When a small air cylinder retracts, the flat nose of its piston needs something soft to land on.

- Seat: a round recess in the rear cover with a flat, closed floor. Taking the floor as zero, it is 13.7 mm wide up to 2 mm and 12.5 mm wide above that.
- The nose has a flat face, 9.7 mm across, and must stop at 2 mm.
- Metal meets metal if the nose goes 0.8 mm further.
- Each landing brings up to 0.2 J, with 236 N of air thrust still pushing.
- The piece must stay in place when the nose leaves, with no other part to hold it.
- Pressurised air, up to 10 bar, comes and goes around it; light grease; -10 to 60 °C.
- Needed: 10,000 a year.

This can be a plain disc, so I cut it from 2 mm polyurethane sheet on a steel-rule die, which needs no mould. Polyurethane takes repeated blows well.

It is 13.3 across. It folds in through the 12.5 opening, and the edge then holds it by 0.4 a side. The remaining 0.4 on the diameter lets it bulge before the recess wall backs it up.

A 1.5 mm hole in the centre lets out air that gets behind the disc, which could otherwise push it off its seat. The nose then bears on π/4 × (9.7² - 1.5²) = 72 mm², so the steady thrust is 3.3 MPa. I choose 95 Shore A. The estimate for the full 0.2 J is a squeeze of 0.4 mm, half of what is allowed, and it needs a test.

The model, in CadQuery:

```python
"""Rear bumper. The vent lets out the air that gets behind it."""

import cadquery as cq

REAR_BUMPER_D, REAR_BUMPER_T, VENT_D = 13.3, 2, 1.5  # the nose lands with 72 mm2; the disc gives 0.4, and metal would meet metal at 0.8

bumper = cq.Workplane("XY").circle(REAR_BUMPER_D / 2).circle(VENT_D / 2).extrude(REAR_BUMPER_T)

result = bumper
```
